- Needed: 240 a year, four to a robot.
- Sits in a top corner of a welded aluminium equipment bay, between a cross tube and a side plate that meet at a right angle. Datum: the inside corner.
- Job one: keep the corner square. When the robot skids round on the spot, its two cross tubes are pushed opposite ways. If the floor gave no help, each corner would see 18 N m.
- Job two: hold one M6 screw of the bay's cover, 43 mm from both walls. The cover lies on the tops of the walls, and the screw comes from above and is undone often.
- A weld runs down the inside corner.
- The bay must stay open enough to lift batteries and boards in and out.

Both jobs fit one flat triangle, set level with the tops of the walls so that the cover rests on it too. It is laser-cut from 3 mm 5052-H32, which welds to the walls and is soft enough for a clinch nut. A steel nut outlasts threads cut in 3 mm of aluminium when the cover is opened often.

The legs reach 102 mm along each wall. The corner's 18 N m then becomes about 180 N at the far end of the weld, which is little for 3 mm sheet. The long side is cut straight across to leave the bay open.

The nut's hole is 8.7 mm, 43 mm from both walls. About 12.6 mm of metal remains between it and the long edge. The two tips are blunted to 8 mm, and the inner corner is cut back by 6 mm to clear the weld there.

The part in FreeCAD (millimetres):

```python
"""Gusset. Braces a corner of the bay and carries a lid nut; the corner is at the origin."""

import FreeCAD as App
import Part
from FreeCAD import Vector

PLATE = 3.04
GUSSET_LEG, GUSSET_TIP, GUSSET_NOSE, GUSSET_NUT = 110, 8, 6, 43
CLINCH_HOLE = 8.7  # for an M6 clinch nut

outline = Part.makePolygon([
    Vector(GUSSET_NOSE, 0, 0),
    Vector(GUSSET_LEG - GUSSET_TIP, 0, 0),
    Vector(GUSSET_LEG - GUSSET_TIP, GUSSET_TIP, 0),
    Vector(GUSSET_TIP, GUSSET_LEG - GUSSET_TIP, 0),
    Vector(0, GUSSET_LEG - GUSSET_TIP, 0),
    Vector(0, GUSSET_NOSE, 0),
    Vector(GUSSET_NOSE, 0, 0),
])
gusset = Part.Face(outline).extrude(Vector(0, 0, PLATE))
hole = Part.makeCylinder(CLINCH_HOLE / 2, PLATE + 2, Vector(GUSSET_NUT, GUSSET_NUT, -1))
gusset = gusset.cut(hole)

result = gusset
Part.show(result)
```
